The landing legs of a survey drone come off for packing. This part holds a leg in its socket and is worked by hand, with gloves, without tools.

Distances are measured down the leg from the socket's mouth:
- The socket ends in an M30 × 1.5 outside thread, from 2.5 to 14 mm. Above the mouth it is 33.5 mm across.
- The leg is a 23 mm tube. A ferrule fixed on it, 27.8 mm across, lies from 14 to 24 mm when the leg is home. This part pushes on the ferrule's lower end.
- It stays on the leg when unscrewed.
- Landings push the leg into the socket. Lengthwise the part holds only against vibration and the rebound of a 0.1 kg leg at 15 g, about 15 N.
- A 15 g landing also bends the leg, and the tube may then press sideways on this part with about 1,750 N just below the ferrule.
- Mud, rain, frost.
- 40,000 a year.

The pull is small and the grip matters, so this is a winged nut moulded in PA6-GF30, which mud and rain do not corrode.

It is 34 mm across, in line with the socket, and 29.5 mm long. Two wings reach 52 mm and give gloved fingers a lever. Flat pads lie between them.

Inside, the thread engages over 10.5 mm, seven turns, far more than 15 N needs. The side load acts 10 mm below the socket's end and bends the ring there, 33.6 mm outside and 30 mm inside, by about 13 MPa. Below the thread a ledge 2.6 mm wide meets the ferrule's end at 24 mm and pushes the leg home. The lower bore is 23.3 mm: it slides on the tube but cannot pass the ferrule, so the collar stays on the leg.

The mould closes through the wings, with a slide from each end. A straight slide cannot leave a thread, so the bore is moulded undersize, then bored and tapped on a lathe.

The part in CadQuery (millimetres):

```python
"""Leg collar. The socket's mouth is at z = 0 and Z points up the leg, so distances down the leg are negative."""

import cadquery as cq

SIDES = (-1, 1)
STRUT_D = 23
SPIGOT_L = 14
COLLAR_THREAD, COLLAR_PITCH, THREAD_START = 30, 1.5, -2.5
COLLAR_D = 34
COLLAR_L = 30
COLLAR_WINGS = 52
FERRULE_L = 10


def oblong(w, h, radius, at):
    return cq.Sketch().push(at).rect(w, h).reset().vertices().fillet(radius)


def pair(u, v):
    return [(s * u, v) for s in SIDES]


def turned(profile):
    """(radius, z) revolved about Z."""
    return cq.Workplane("XZ").polyline(profile).close().revolve(360, (0, 0, 0), (0, 1, 0))


COLLAR_LEDGE = -SPIGOT_L - FERRULE_L
as_moulded = False

r, major, minor = COLLAR_D / 2, COLLAR_THREAD / 2, (COLLAR_THREAD - COLLAR_PITCH) / 2
tapped_bore = [(major + 0.1, 0), (major + 0.1, THREAD_START - 1), (major, THREAD_START - 1), (major, -SPIGOT_L - 2.5), (minor, -SPIGOT_L - 2.5), (minor, COLLAR_LEDGE)]
bore = [(minor - 0.1, 0), (minor - 0.4, COLLAR_LEDGE)] if as_moulded else tapped_bore

collar = turned([(0, -0.5), (r, -0.5), (r - 0.3, -20), (r - 1, -22), (r - 1.1, -COLLAR_L + 1), (r - 2, -COLLAR_L), (0, -COLLAR_L)])

wing = (
    cq.Sketch()
    .polygon([(r - 3, -13), (COLLAR_WINGS / 2, -16), (COLLAR_WINGS / 2, -COLLAR_L + 1), (r - 3, -COLLAR_L + 0.5), (r - 3, -13)])
    .vertices(">X")
    .fillet(2)
)
wings = (
    cq.Workplane("XZ")
    .placeSketch(wing)
    .extrude(1.8, taper=3)
    .mirror("XZ", union=True)
    .mirror("YZ", union=True)
)
pads = (
    cq.Workplane("XZ", origin=(0, -11, 0))
    .placeSketch(oblong(18, 8, 2.5, [(0, -14)]))
    .extrude(r + 0.6 - 11, taper=8)
    .mirror("XZ", union=True)
)
slots = (
    cq.Workplane("XZ", origin=(0, -r, 0))
    .placeSketch(oblong(12, 2, 0.8, [(0, -14)]))
    .extrude(0.6)
    .mirror("XZ", union=True)
)
pockets = (
    cq.Workplane("XZ", origin=(0, r, 0))
    .placeSketch(oblong(7, 3, 0.8, pair(4.5, 3.5 - COLLAR_L)))
    .extrude(3.8, taper=3)
    .mirror("XZ", union=True)
)
collar = collar.union(wings).union(pads).cut(slots).cut(pockets)
collar = collar.cut(turned([(0, 0), *bore, (STRUT_D / 2 + 0.15, COLLAR_LEDGE), (STRUT_D / 2 + 0.25, -COLLAR_L), (0, -COLLAR_L)]))

result = collar
```
